Two angular-contact bearings sit in an aluminium housing and take up to 300 N of screw thrust either way. Please design the ring that clamps their outer rings.

Measure from the rear bearing's face. The outer ring is 15 mm outside and 12.6 mm inside, with 0.2 mm chamfers. Within that, the balls, cage and inner ring turn at up to 600 rpm. The housing has an M16 x 0.5 thread from 2 to 5 mm, and a 16.4 mm undercut before it. A rotating spacer, 8.4 mm in diameter, passes through the middle. A rotating nut, wider than the spacer, begins at 5 mm.

The ring is fitted once, and taken out when bearings are changed, through a 16.2 mm bore. Surroundings are dry and lightly oiled. Yearly need: 500.

Everything here is concentric, so the ring is turned from free-cutting steel, which takes a clean fine thread, and then blackened against rust.

Only the outer bearing ring may be touched. A nose of 14.8 mm presses on it, and a recess 12.6 mm wide and 0.5 mm deep stays clear of the balls and inner ring. Between the bearing's chamfers the contact is π/4 x (14.6² - 13²) = 35 mm², so 300 N gives about 9 MPa. The nose is 1.2 mm long and smaller than the thread, and lies in the undercut, ahead of the M16 x 0.5.

The total length of 4.5 mm leaves 0.5 mm to the rotating nut. A 9 mm bore gives the spacer 0.3 mm all round.

In the 16.2 mm bore no spanner gets round the ring's rim. Two 1.5 mm holes, 2 mm deep on a 12 mm circle, take a pin spanner from behind.

The part in OpenSCAD (millimetres):

```openscad
// Retainer. M16 x 0.5; its nose presses on the outer rings. Two holes take a pin spanner.

$fn = 96;

eps = 0.01;
sides = [-1, 1];
edge = 0.5;
fixed_bearing = [6, 15, 5];  // angular contact, a pair
retainer_d = 16;
retainer_nose = 1.2;
retainer_l = 4.5;
retainer_edge = 0.35;
retainer_hole = 9;
retainer_recess = 12.6;
spanner_d = 1.5;
spanner_pcd = 12;
spanner_depth = 2;

// The half section of the ring along z, from its (r, z) corners.
module retainer_profile() {
    a = retainer_hole / 2;
    b = retainer_d / 2;
    nose = fixed_bearing[1] / 2 - 0.1;
    polygon([
        [retainer_recess / 2, 0],
        [nose, 0],
        [nose, retainer_nose],
        [b, retainer_nose + b - nose],
        [b, retainer_l - retainer_edge],
        [b - retainer_edge, retainer_l],
        [a, retainer_l],
        [a, edge],
        [retainer_recess / 2, edge]
    ]);
}

module retainer() {
    difference() {
        rotate_extrude() retainer_profile();
        for (s = sides)
            translate([s * spanner_pcd / 2, 0, retainer_l - spanner_depth])
                cylinder(d = spanner_d, h = spanner_depth + eps);
    }
}

retainer();
```
